- Function: covers one inner 1000 mm bay of a kiosk roof, from eave to eave.
- Datum: centre of the bay at the ridge; x along the roof, y across.
- Slope: 6 degrees to both sides. The eaves' outer faces are at y = ±1155.
- Support: purlins at the ridge and 590 mm down each slope, and a 30 mm lip along each eave.
- Neighbours: the next skins meet this one at x = ±500. A separate 50 mm strip covers each joint.
- Two upright tubes of 25.4 mm, for roof bolts and lifting eyes, come up exactly on the joint at x = 500, y = ±965.
- Load: wind suction or pressure of 700 Pa.
- Rain must run off without a seam at the ridge. Painted after the roof is welded.
- 240 needed each year.

A seam at the ridge is ruled out, so a single sheet goes over it and is bent there to the 6 degree slopes. The flat blank is about 2320 x 1000, laser cut from DC01.

Thickness follows from the purlins. Over a span of 590 mm, 700 Pa gives 30 N m per metre of width. In 1.9 mm sheet that is about 50 MPa, low for plain steel.

The two tubes stand on the joint, so each skin has half of the hole: a notch of 26 mm diameter at the edge x = 500, with 0.3 mm of play to the tube along the roof. It is cut square to the sloping sheet while the tube stands upright, which leaves 0.13 mm up and down the slope. The opposite edge stays plain. For the other half of the roof the same skin is turned round, so no second version is needed.

CAD program (build123d, mm):

```python
"""Middle roof skin, bent at the ridge, with notches at the x of the sleeves, which are the two upright tubes. z = 0 is the underside of the eaves, 179 mm below the ridge."""

from math import cos, radians, tan
from build123d import *

SKIN_T = 1.9
HEAVY_BEND_R = 10  # inside radius in sheet over 6 mm; thinner sheet bends at one thickness
BOTH = (-1, 1)
ROOF_BOLT_Y = 965
ROOF_W = 2310
FASCIA_H = 58
ROOF_PITCH = 6
RIDGE_H = FASCIA_H + ROOF_W / 2 * tan(radians(ROOF_PITCH))
BAY_L = 1000
SLEEVE_D = 25.4
X, Y, Z = Vector(1, 0, 0), Vector(0, 1, 0), Vector(0, 0, 1)
CUT = Mode.SUBTRACT


def about(size, middle=0):
    """The two ends of a size that lies about a middle."""
    return middle - size / 2, middle + size / 2


def grid(firsts, seconds):
    return [(a, b) for a in firsts for b in seconds]


def beside(points, distance):
    """The line that runs at a distance to the left of the points."""
    line = [Vector(*point) for point in points]
    lefts = [Z.cross(b - a).normalized() for a, b in zip(line, line[1:])]
    moved = [p + (a + b) * (distance / (1 + a.dot(b))) for p, a, b in zip(line, lefts[:1] + lefts, lefts + lefts[-1:])]
    return [(p.X, p.Y) for p in moved]


def folded(points, t, inner=None):
    """Section of bent sheet: one face runs through the points, and the metal lies to their left."""
    inner, other = inner or (t if t < 6 else HEAVY_BEND_R), beside(points, t)
    with BuildSketch() as sketch:
        Polygon(*points, *other[::-1], align=None)
        for k in range(1, len(points) - 1):
            a, b, c = (Vector(*point) for point in points[k - 1:k + 2])
            inside, outside = (other[k], points[k]) if (b - a).cross(c - b).Z > 0 else (points[k], other[k])
            fillet(sketch.vertices().sort_by_distance((*inside, 0))[0], inner)
            fillet(sketch.vertices().sort_by_distance((*outside, 0))[0], inner + t)
    return sketch.sketch


def pad(axis, span, section, mode=Mode.ADD):
    """Extrudes a sketch along an axis, from one end of the span to the other."""
    plane, way = {"X": (Plane.YZ.offset(span[0]), X), "Y": (Plane.XZ.offset(-span[0]), Y), "Z": (Plane.XY.offset(span[0]), Z)}[axis]
    extrude(plane.location * section, amount=span[1] - span[0], dir=way, mode=mode)


def roof_height(y):
    """The underside of the skin."""
    return RIDGE_H - abs(y) * tan(radians(ROOF_PITCH))


length = BAY_L
lift = 0
sleeves = [BAY_L / 2]

rise = lift / cos(radians(ROOF_PITCH))
with BuildPart() as part:
    pad("X", about(length), folded([(y, roof_height(y) + rise) for y in (-ROOF_W / 2, 0, ROOF_W / 2)], SKIN_T))
    for x, side in grid(sleeves, BOTH):
        with Locations(Pos(x, side * ROOF_BOLT_Y, roof_height(ROOF_BOLT_Y) + rise + SKIN_T / 2) * Rot(X=-side * ROOF_PITCH)):
            Cylinder(SLEEVE_D / 2 + 0.3, 20, mode=CUT)

result = part.part
```
